When a powered leg swings forward, the toes of a child in an open sandal can meet a door frame. I'd like a low wall round the front of the sandal.

Heights are from the top of the foot plate. On it lies a foam bed, 8 mm thick and 86 mm wide, with a straight front and 18 mm corners, and on that a 2 mm insole. A toe strap crosses the foot, and its front edge is 27 mm behind the bed's front. The wall must end before it, so that the strap can be opened.

A stubbed toe gives about 90 N, from the hip drive's peak over the shortest leg. The material touches bare skin or a sock, and sees sweat. One on each foot: 200 a year.

Skin contact and knocks call for something that yields but keeps its shape, so I use PA12, 4 mm thick. It is laser-sintered, so no forming tool is needed, and tumbled smooth for the skin.

The wall is 24 mm high, and 14 mm stands above the insole in front of the toes. A strip of 3 mm leather, glued to the edge of the foam bed, would be simpler, but it wouldn't hold. At its upper edge, 20 mm above the middle of the 8 mm bond, 90 N pries with 1800 N mm. On the 50 x 8 mm of the straight front that is 3.4 MPa, less 0.2 MPa from the push itself, so the bond's lower edge would be pulled with about 3.2 MPa, and a soft foam can tear at 1 MPa. The leather would also fold onto the toes: 16 mm above the bed, the same 90 N bends its 50 x 3 mm section with 1440 N mm, or 19 MPa, near its strength.

Each side runs back 26 mm from the bed's front, which leaves 1 mm to the toe strap. The ends' corners are rounded at 6 mm, so they don't catch the strap, and the wall's edges at 1.5 mm, so they don't hurt the toes.

The wall stands on a floor of its own, also 4 mm thick, which lies under the bed's front and is held to the foot plate by two M4 x 6 button screws. 90 N at the top of the front gives 2160 N mm, or 16 MPa over the 50 mm of the straight front, and PA12 bears about 45 MPa. The upper edge gives by some 2 mm, which softens the blow. The floor carries the wall round both corners too, since a toe can be stubbed there. A knock of some 250 N can break the guard, and it is then replaced.

The floor ends 11 mm behind the screws, so they hold some 196 N between them. If a corner puts it all on one screw, the head presses on the floor with about 7 MPa.

I ask the foot plate's designer for two M4 threads through the plate, 50 mm apart and 8 mm behind its front edge. I ask the bed's designer to cut the foam's underside 4 mm deep over the front 20 mm, and to leave it unglued there, so that it can be lifted to reach the screws.

The part in CadQuery (millimetres):

```python
"""Toe guard. z = 0 is the top of the foot plate; the toes point to -Y, and the bed's front is at y = -150."""

import cadquery as cq

FOOT_W = 86
FOOT_Y = (-150, 52)
TOE_GUARD_T = 4  # wall and floor, in PA12
TOE_STRAP_Y = -98
TOE_STRAP_W = 50
TOE_ROUND = 18
TOE_GUARD_H = 24
TOE_GUARD_Y = TOE_STRAP_Y - TOE_STRAP_W / 2 - 1
TOE_EDGE = 1.5  # rounds the wall's edges for the toes
# The floor lies under the bed. It runs out to the middle of the wall's thickness, and back to just before the wall's rounded lower corners
FLOOR_X, FLOOR_FRONT, FLOOR_REAR, FLOOR_ROUND = FOOT_W / 2 + TOE_GUARD_T / 2, FOOT_Y[0] - TOE_GUARD_T / 2, FOOT_Y[0] + 19, TOE_ROUND + TOE_GUARD_T / 2
TOE_SCREWS = [(x, FOOT_Y[0] + 8) for x in (-25, 25)]
SCREW_HOLE, HEAD_HOLE, HEAD_SEAT = 4.5, 9, 1.5  # button screws M4 x 6, with their heads sunk in the floor


def toe_block(half_width, front, rear, radius, height):
    """A block on z = 0 with its two front corners rounded."""
    return (
        cq.Workplane("XY", origin=(0, front, 0))
        .box(2 * half_width, rear - front, height, centered=(True, False, False))
        .edges("|Z and <Y")
        .fillet(radius)
    )


corner = 6

outside = toe_block(FOOT_W / 2 + TOE_GUARD_T, FOOT_Y[0] - TOE_GUARD_T, TOE_GUARD_Y, TOE_ROUND + TOE_GUARD_T, TOE_GUARD_H)
inside = toe_block(FOOT_W / 2, FOOT_Y[0], TOE_GUARD_Y, TOE_ROUND, TOE_GUARD_H)
wall = (
    outside.cut(inside)
    .edges("|X and >Y")
    .fillet(corner)
    .edges("|X")
    .filter(lambda e: e.Length() > FOOT_W / 2)
    .fillet(TOE_EDGE)  # from the long front edges the round runs on about the whole wall
)
floor = toe_block(FLOOR_X, FLOOR_FRONT, FLOOR_REAR, FLOOR_ROUND, TOE_GUARD_T)

result = (
    wall.union(floor)
    .copyWorkplane(cq.Workplane("XY", origin=(0, 0, TOE_GUARD_T)))
    .pushPoints(TOE_SCREWS)
    .cboreHole(SCREW_HOLE, HEAD_HOLE, TOE_GUARD_T - HEAD_SEAT)
)
```
